On each slide of a take-out robot an upright steel channel, 215 mm above its support, guides a drag chain; this part is its base, at 600 a year. The channel is 1.5 mm sheet, 39 mm wide outside and open to the front, with side walls reaching 27 mm forward of its inner back face. Measured from that face and the channel's centre line, the support below is an 8 mm aluminium plate that can be tapped where needed; it offers 32 mm behind, 30 mm in front and 36 mm to each side. Chain and lines weigh about 1 kg, some 200 mm up, and see 65 m/s² along the channel's depth when the carriage hits its end buffer.

Sheet of 1.5 mm can't be screwed down well on its own edge, so the channel gets a thicker sole, welded on. S235 welds to it readily and is painted with it.

The buffer blow gives 1 × 65 × 0.2 = 13 N m. Three M4 screws in a triangle take it: two behind the channel, 20 mm apart, and one between its side walls, 35 mm further forward. Tipping backward over the rear edge loads the front screw with about 13,000 / 43 = 300 N at most.

The sole reaches 24 mm behind the datum and 27 mm in front, where it ends level with the side walls. At 46 mm wide it leaves 3.5 mm outside each wall for the weld. With 5 mm of thickness, a 12 mm screw puts 7 mm of thread into the 8 mm support. The outline and the 4.5 mm holes are simple enough to cut from plate, with no bend.

The part in CadQuery (millimetres):

```python
"""Post foot."""

import cadquery as cq

CLEAR = {3: 3.4, 4: 4.5, 5: 5.5, 6: 6.6, 8: 9, 10: 11}
CHAIN_POST_DEEP = 27
POST_FOOT_T, POST_FOOT_HEEL, POST_FOOT_W, POST_FOOT_SCREWS = 5, 24, 46, ((-16, -10), (-16, 10), (19, 0))

foot = (
    cq.Workplane("XY")
    .box(POST_FOOT_HEEL + CHAIN_POST_DEEP, POST_FOOT_W, POST_FOOT_T, centered=(False, True, False))
    .translate((-POST_FOOT_HEEL, 0, 0))
    .edges("|Z")
    .fillet(2)
)
screws = cq.Workplane("XY").pushPoints(POST_FOOT_SCREWS).circle(CLEAR[4] / 2).extrude(POST_FOOT_T)

result = foot.cut(screws)
```
